- A gearbox rides on the shaft that it drives. An arm keeps it from turning, and this part holds the arm's free end.
- Datum: the top of the steel plate that the part stands on. The plate's ledge is at least 74 mm wide there.
- The arm ends in a rubber bush with a steel core, 18 mm across and 24 mm long. An M12 bolt runs through the core, level, 47.6 mm above the plate. The core's end face bears on this part.
- The arm's eye is 56 mm across and stays 5.6 mm away from that face.
- Load: up to 2.4 kN, up or down, reversing with the lift; it acts 12 mm out from the bearing face.
- Yearly need: 60.
- Dusty packing room, indoors.

This is a short post with one thread, so a length of stock bar does it: S235 flat, 50.8 x 25.4 mm, sawn to 70 mm, welded upright and painted. The thread is cut after welding, so that heat cannot shift it.

The M12 thread runs through the full 25.4 mm, 47.6 mm up, and leaves 22 mm of metal above its axis. The flat face takes the end of the bush's core.

The force acts 12 mm outside that face, or 24.7 mm from the post's middle. That gives 2,400 x 24.7 = 59 N m at the foot. On 50.8 x 25.4² / 6 = 5,460 mm³ it is 11 MPa, or 13 MPa with the direct pull, low enough for a load that reverses at every lift. On the ledge, at least 11.6 mm stays free to left and right for the weld.

CAD program (build123d, mm):

```python
"""Torque lug."""

from collections import namedtuple
from math import radians, tan
from build123d import *

PILLOW_H = 47.6
TORQUE_LUG_W, TORQUE_LUG_T, TORQUE_LUG_H = 50.8, 25.4, 70
Y = Vector(0, 1, 0)
ON_FLOOR = (Align.CENTER, Align.CENTER, Align.MIN)
COARSE = {3: 0.5, 4: 0.7, 5: 0.8, 6: 1, 8: 1.25, 10: 1.5, 12: 1.75, 14: 2, 16: 2}
Drilled = namedtuple("Drilled", "at along d depth pitch blind sink reamed", defaults=(0, False, 0, False))


def plain(d, depth, along, points, **more):
    return [Drilled(Vector(p), along, d, depth, **more) for p in points]


def tapped(d, depth, along, points, pitch=None, **more):
    return plain(d, depth, along, points, pitch=pitch or COARSE[d], **more)


def core_of(hole):
    """Diameter and depth of the drilled hole: a blind thread is drilled three pitches deeper."""
    return round(hole.d - hole.pitch + 1e-3, 1) if hole.pitch else hole.d, hole.depth + 3 * hole.pitch * hole.blind


def drill(holes):
    """Takes the holes out of the part that is being built."""
    cutters = []
    for hole in holes:
        mouth, (core, deep) = Plane(hole.at, z_dir=hole.along), core_of(hole)
        side = [(0, 0), (hole.sink / 2, 0), (hole.d / 2, (hole.sink - hole.d) / 2)] if hole.sink else [(0, 0), (hole.d / 2, 0)]
        side += [(hole.d / 2, hole.depth)] + [(core / 2, hole.depth), (core / 2, deep)] * (deep > hole.depth)
        side += [(0, deep + hole.blind * core / 2 / tan(radians(59)))]
        cutters.append(mouth * Solid.revolve(Face(Wire.make_polygon([(r, 0, z) for r, z in side])), 360, Axis.Z))
    add(cutters, mode=Mode.SUBTRACT)


TORQUE_LUG_THREAD = tapped(12, TORQUE_LUG_T, -Y, [(0, TORQUE_LUG_T / 2, PILLOW_H)])

with BuildPart() as lug:
    Box(TORQUE_LUG_W, TORQUE_LUG_T, TORQUE_LUG_H, align=ON_FLOOR)
    drill(TORQUE_LUG_THREAD)

result = lug.part
```
